Along each side of an indoor robot's top frame a rail carries the edge of a 2 mm steel deck, and it may have to bear the whole payload, 785 N, at any point of its length. It fits between the faces of a front and a rear rail, 556 mm apart; measured from the front face, two 30 mm square posts stand under it with their centres at 163 and 513 mm, and their tops are 30 mm below the deck. M6 rivet nuts with 9 mm bodies go down through the deck into it at 174 and 531 mm, and other rails meet its inner side at 81 and 286 mm. We need 600 a year, for dry rooms where the frame is wiped with disinfectant.

The 30 mm between post and deck sets the height, so I take 30 x 30 mm square tube in S235. It gives flat faces to the deck, the posts and the side joints, and needs only two square saw cuts, 556 mm apart.

The wall follows from the load. With 1.5 mm the section modulus is about 1,480 mm³. Midway between the posts, 785 x 350 / 4 = 69 N m gives 46 MPa. The front end is worse: 785 N at 163 mm makes 128 N m over the first post. The insert hole lies 11 mm behind that point and cuts the modulus to about 1,190 mm³, so the stress there is about 105 MPa. The steel yields at 235.

The two 9 mm holes go through the top wall only, so the lower wall stays whole. They are drilled before the frame is welded, so they also let the gas out of the closed tube, and the jig lines them up with the deck's own holes.

CAD program (CadQuery, mm):

```python
"""Side rail: z runs rearward from its middle, and +x is up.

RAIL_FRONT, RAIL_REAR and PAYLOAD_X are measured from the robot's drive axle, 286 mm behind the rail's front face.
"""

import cadquery as cq

TUBE, TUBE_WALL, TUBE_R = 30, 1.5, 2.5
RAIL_FRONT = -301
RAIL_REAR = 285
SIDE_RAIL_L = RAIL_REAR - RAIL_FRONT - TUBE
SIDE_RAIL_X = (RAIL_FRONT + RAIL_REAR) / 2
RIVET_NUT = {3: (5, 8, 0.8, 9, 3.7), 6: (9, 13, 1.5, 18, 6.5)}  # hole, head, head height, length, thread length
PAYLOAD_X = (-112, 245)


def tube(length):
    """Square tube along z, about its middle."""
    bore = TUBE - 2 * TUBE_WALL
    inside = cq.Workplane("XY").box(bore, bore, length).edges("|Z").fillet(TUBE_R - TUBE_WALL)
    return cq.Workplane("XY").box(TUBE, TUBE, length).edges("|Z").fillet(TUBE_R).cut(inside)


SIDE_RAIL_HOLES = [(x - SIDE_RAIL_X, RIVET_NUT[6][0]) for x in PAYLOAD_X]
length = SIDE_RAIL_L
holes = SIDE_RAIL_HOLES

part = tube(length)
for z, d in holes:
    part = part.cut(cq.Workplane("YZ").center(0, z).circle(d / 2).extrude(TUBE))

result = part
```
